Inside the hydraulic oil tank of a machine that works on steep banks, this part keeps foaming return oil away from the suction pipe. The tank is steel, 174 mm wide and 294 mm long inside, with 145 mm from floor to lid; its lower long edges are bent with a 3 mm radius. From the tank's front wall, the return filter, 51 mm across, is centred at 67 mm and ends 38 mm above the floor. The suction opens at 147 mm, near the floor. Oil stands 113 mm deep and up to 30 l/min pass. 120 are needed a year.

Oil that drops from the filter straight into the suction carries its air along, so I put a wall across the whole 174 mm between the two. It is flat mild steel, 3 mm, laser-cut, and welds to the tank's walls like any other sheet of it. It stays bare, since it lives in oil.

The wall is 103 mm high, 10 mm below the oil's normal level. The warm return flows over the top, where bubbles can leave it, and 42 mm stay free under the lid.

Both lower corners are cut off at 18 mm. They clear the tank's bent edges, and they let the two sides level out and drain together when the oil is low. The openings are about 160 mm² each, small enough that most of the flow still takes the upper way. On a slope the wall also slows the oil's rush to one end.

The part in CadQuery (millimetres):

```python
"""Baffle, in the machine's coordinates: y points to the rear, z up. Inside, the tank's front wall is at y = -127 and its floor at z = 387."""

import cadquery as cq

HULL_Z = 366
PLATE_T = 8
PLATE_Z = HULL_Z + PLATE_T
OIL_TANK = (-420, -230, -130, 170, 535)
OIL_T = 3
TROUGH_IN = 5
BAFFLE_Y, BAFFLE_Z, BAFFLE_CORNER = -15, 490, 18  # between return and suction

OIL_INSIDE = (OIL_TANK[0] + TROUGH_IN + OIL_T, OIL_TANK[1] - TROUGH_IN - OIL_T, PLATE_Z + 10 + OIL_T)  # the inner faces of the tank's long walls and floor

(x0, x1, low), corner = OIL_INSIDE, BAFFLE_CORNER
baffle = (
    cq.Workplane("XZ", origin=(0, BAFFLE_Y, 0))
    .polyline([(x0, BAFFLE_Z), (x0, low + corner), (x0 + corner, low), (x1 - corner, low), (x1, low + corner), (x1, BAFFLE_Z)])
    .close()
    .extrude(OIL_T)
)

result = baffle
```
